- The plain-bearing side of a small camera's tilt axis; a servo drives the other side.
- Datum: outer face of the fixed wall. It is aluminium, yield about 190 MPa, with a 3.6 mm hole.
- A 2 mm washer with a 7.4 mm bore lies on the wall.
- The turning cheek is 1.5 thick with a 7.0 mm hole. Its outer face is 4.0 from the datum.
- An M3 screw on the axis clamps the part to the wall with about 1 kN. The cheek must still turn freely and must not come off.
- Motion: 90° of slow tilting, under a head of 35 g.
- 500 a year, dry rooms, no upkeep.

The screw has to be tight while the cheek stays loose, so the clamping force must go past the cheek and not through it. A flanged bush does that, turned from stainless steel 303 bar; it needs no coating that could wear.

Its shank is 4.5 mm long, against 4.0 to the cheek's outer face. When the screw is tight, the flange still stands 0.5 mm off. The shank is 6.9 mm across, with 0.1 mm of play in the cheek's hole, and also passes through the washer. The flange, 10 mm across and 1 mm thick, keeps the cheek on.

The bore is 3.2 for the M3 screw. After a 0.3 mm chamfer, and less the wall's 3.6 mm hole, the shank's end bears on 21 mm². At 1 kN that is 48 MPa, a quarter of the wall's yield.

The part in CadQuery (millimetres):

```python
"""Pivot bush. The flange's outer face lies on z = 0; the shank points down, and its end at z = -5.5 stands on the wall, the brief's datum."""

import cadquery as cq

M3_CLEAR = 3.2
HORN_EDGE = 0.3
YOKE_LEFT = 18.5
HOOD_W = 22.5
BUSH_FLANGE, BUSH_FLANGE_T = 10, 1
BUSH_D = 7
BUSH_PLAY = 0.1
BUSH_END_PLAY = 0.5
BUSH_L = HOOD_W - YOKE_LEFT + BUSH_END_PLAY

bush = (
    cq.Workplane("XY")
    .circle(BUSH_FLANGE / 2)
    .extrude(-BUSH_FLANGE_T)
    .faces("<Z")
    .workplane()
    .circle((BUSH_D - BUSH_PLAY) / 2)
    .extrude(BUSH_L)
    .faces("<Z or >Z")
    .edges()
    .chamfer(HORN_EDGE)
    .faces(">Z")
    .workplane()
    .hole(M3_CLEAR)
)

result = bush
```
